The front end of a 750 W motor fixes it to a drive wheel's housing and holds the shaft's front bearing and seal. Taking the housing's face as zero and depth into it as positive, there is a 60 mm bore, with M6 screws coming through at (±39, 17) and (±30, −30) from its axis; the wheel bearing's inner ring, 120 mm bore and up to 129.6 mm outside, stands on a shoulder 16 mm in, ends flush at zero and must be held there against 1.77 kN that pushes at the tread, 105 mm below the axis, clear of the outer ring that turns round it. The shaft's 25 × 47 × 12 mm bearing starts at 24 mm and its 25 × 40 × 7 mm seal follows it up to 44 mm, while a 120 × 130 mm motor tube stands at −10 mm and is drawn up by three M5 screws evenly spaced on a 110 mm circle, the first at (55, 0); 400 a year, on wet floors.

I cast this in aluminium A356, turn it all over and paint it. When warmed, the bearing seat opens and the finished rotor drops in by hand.

A 59.95 mm nose, 44 mm long, fits the housing. It holds the bearing in a 46.98 mm seat with 6.5 mm of wall round it, and the seal in a 40 mm bore at the tip.

The plate is 13 mm thick and tapped right through for both sets of screws. Its last 2 mm before the housing are turned down to 128 mm. That step covers the wheel bearing's inner ring but stays inside its outer ring, so the flange also retains the wheel. The 1.77 kN side push acts 105 mm below the axis, so it also tips the ring, which leans on its shoulder at the top and on the flange at the bottom, some 62 mm from the axis: there it presses with (1.77 + 1.77 × 105 / 62) / 2 = 2.4 kN. The flange pries about its top edge, and each of the two lower M6 screws takes about 1.3 kN, well under the 9 kN or so to which it is tightened.

At the back a 119.95 mm spigot, 3 mm long, centres the motor tube, which stands against the 130 mm rim.

The part in build123d (millimetres):

```python
"""B motor flange. z runs along the shaft into the housing, whose face is at z = -2 (the brief's zero); y is up."""

from math import cos, radians, sin
from typing import NamedTuple
from build123d import *

EDGE = 0.5  # lead-in on turned edges
K6 = 0.01  # interference of a small bearing's seats, ISO 286 k6 and N7; twice that from 35 mm
SLIP = 0.05  # play of a spigot, taken off the shaft
EASY = 0.02  # play of a seat that goes together by hand, ISO 286 g6 and H7
PITCH = {3: 0.5, 4: 0.7, 5: 0.8, 6: 1, 8: 1.25, 10: 1.5, 12: 1.75}  # ISO 261
ON_Z = Vector(0, 0, 1)
HANGING = (Align.CENTER, Align.CENTER, Align.MAX)


class Profile(NamedTuple):
    """Corners (diameter, z) of a round piece, z rising. A third number is a radius, or 0 for a sharp edge."""
    outside: list
    inside: list = []


class Holes(NamedTuple):
    """Like holes, with their mouths at points, on a face that looks along out."""
    points: list
    out: Vector
    d: float
    depth: float
    kind: str = "drill"  # drill, flat (a flat floor), tap or ream
    through: bool = False
    counterbore: tuple = ()  # diameter, depth
    fine: float = 0  # pitch, if not coarse
    countersink: float = 0  # diameter, at 90 degrees

    @property
    def pitch(self):
        return self.fine or PITCH[self.d]

    @property
    def core(self):
        return round(self.d - self.pitch + 0.01, 1)


class Ring(NamedTuple):
    """A bearing or a seal."""
    bore: float
    outside: float
    width: float

    @property
    def shaft(self):
        return self.bore + K6 * (1 if self.bore < 35 else 2)

    @property
    def sliding(self):
        return self.bore - EASY

    @property
    def housing(self):
        return self.outside - K6 * (1 if self.outside < 35 else 2)

    @property
    def floating(self):
        return self.outside + EASY

    @property
    def race(self):
        return self.bore + 0.32 * (self.outside - self.bore)


def polar(r, angle, z=0):
    return Vector(r * cos(radians(angle)), r * sin(radians(angle)), z)


def circle_of(count, d, z, first=0):
    return [polar(d / 2, first + 360 * k / count, z) for k in range(count)]


def at_z(points, z):
    return [Vector(p.X, p.Y, z) for p in map(Vector, points)]


def both_sides(*points):
    return [Vector(side * p.X, p.Y, p.Z) for p in map(Vector, points) for side in (1, -1)]


def steps(start, *seats):
    """Corners of a stepped outline; each seat is (diameter, where it ends)."""
    corners = []
    for d, end in seats:
        corners += [(d, start), (d, end)]
        start = end
    return corners


def section(profile, edge=EDGE):
    """Half section in the XZ plane, with every square outside edge chamfered."""
    inside = profile.inside or [(0, profile.outside[0][1]), (0, profile.outside[-1][1])]
    corners = [*profile.outside, *reversed(inside)]
    points, rounds = [], []
    for before, corner, after in zip(corners[-1:] + corners, corners, corners[1:] + corners[:1]):
        a, p, b = (Vector(c[0] / 2, c[1]) for c in (before, corner, after))
        come, go = (p - a).normalized(), (b - p).normalized()
        if len(corner) == 2 and edge and p.X and come.cross(go).Z > 0.99 and min((p - a).length, (b - p).length) > 1.9 * edge:
            points += [p - come * edge, p + go * edge]
        else:
            points.append(p)
        if len(corner) == 3 and corner[2]:
            rounds.append((p, corner[2]))
    with BuildSketch(Plane.XZ) as half:
        Polygon(*points, align=None)
        for p, radius in rounds:
            fillet(half.vertices().sort_by_distance(p)[0], radius)
    return half.sketch


def drill(*patterns):
    for holes in patterns:
        with Locations(*[Plane(p, z_dir=holes.out) for p in holes.points]):
            Cylinder(holes.d / 2, holes.depth, align=HANGING, mode=Mode.SUBTRACT)
            if holes.kind == "tap" and not holes.through:
                Cylinder(holes.core / 2, holes.depth + 3 * holes.pitch, align=HANGING, mode=Mode.SUBTRACT)
            if holes.counterbore:
                Cylinder(holes.counterbore[0] / 2, holes.counterbore[1], align=HANGING, mode=Mode.SUBTRACT)
            if holes.countersink:
                Cone(0, holes.countersink / 2, holes.countersink / 2, align=HANGING, mode=Mode.SUBTRACT)


BEARING_6005 = Ring(25, 47, 12)
SEAL_25 = Ring(25, 40, 7)
B_BOSS_END = -2
B_MOTOR_D = 130
B_TUBE_BORE = 120
B_TUBE_ENDS = (-94, -12)
B_NOSE_D = 60
B_NOSE_BEARING = 22
B_NOSE_END = 42
B_TIE_CIRCLE = 110
B_MOTOR_SCREWS = both_sides((39, 17), (30, -30))  # the M6 screws that come through the housing
B_MOTOR_FLANGE = Profile(steps(-15, (B_TUBE_BORE - SLIP, B_TUBE_ENDS[1]), (B_MOTOR_D, -4), (128, B_BOSS_END), (B_NOSE_D - SLIP, B_NOSE_END)),
                         steps(-15, (50, B_NOSE_BEARING), (BEARING_6005.housing, 34), (SEAL_25.outside, B_NOSE_END)))
B_MOTOR_FLANGE_HOLES = [Holes(at_z(B_MOTOR_SCREWS, B_BOSS_END), ON_Z, 6, 13, "tap", True), Holes(circle_of(3, B_TIE_CIRCLE, B_BOSS_END), ON_Z, 5, 13, "tap", True)]

with BuildPart() as flange:
    revolve(section(B_MOTOR_FLANGE), Axis.Z)
    drill(*B_MOTOR_FLANGE_HOLES)

result = flange.part
```
